In the side of a buffing machine's pedestal there is a window, through which a fitter reaches the drive belt and its tensioner. Close it.
- Window: 320 wide, 310 high, with 20 mm corners, in a flat steel wall 8 thick.
- To the rear of the window only 14 mm of wall is left. Above, below and in front there is plenty.
- Behind it a flat belt runs at up to 9 m/s, so the cover is a guard and may open only with a tool.
- It should keep lint and polishing dust out of the drive.
- One person takes it off, perhaps twice a year.
- Two per machine set, 80 a year.

With 14 mm of wall at the rear there is no place for a screw beside the window, since an M6 head alone is 10.5 across. The screws go above and below instead, 167 from the middle and 12 clear of the opening. That sets the shape: 336 wide, with 8 of overlap at each side, and 356 high, with 23 at top and bottom.

A flat sheet is enough. At 2 mm, DC01 is stiff enough to lie flat between its screws, and the cover weighs 1.9 kg, easy for one hand. It is laser-cut in one go with 10 mm corners, and needs no bend.

Four holes of 6.6 take M6 screws into threads in the 8 mm wall, so there are no loose nuts behind it, and it can't be opened without a key.

CAD program (CadQuery, mm):

```python
"""Belt cover."""

import cadquery as cq

CLEARANCE = {3: 3.4, 4: 4.5, 5: 5.5, 6: 6.6, 8: 9, 10: 11, 12: 13.5, 16: 17.5, 20: 22}
SKIN = 2
BELT_COVER = (336, 356)
BELT_COVER_SCREWS = [(y, z) for y in (-140, 140) for z in (-167, 167)]


def make_belt_cover():
    return (
        cq.Workplane("XY")
        .box(*BELT_COVER, SKIN, centered=(True, True, False))
        .edges("|Z")
        .fillet(10)
        .faces(">Z")
        .workplane(origin=(0, 0, SKIN))
        .pushPoints(BELT_COVER_SCREWS)
        .hole(CLEARANCE[6])
    )


result = make_belt_cover()
```
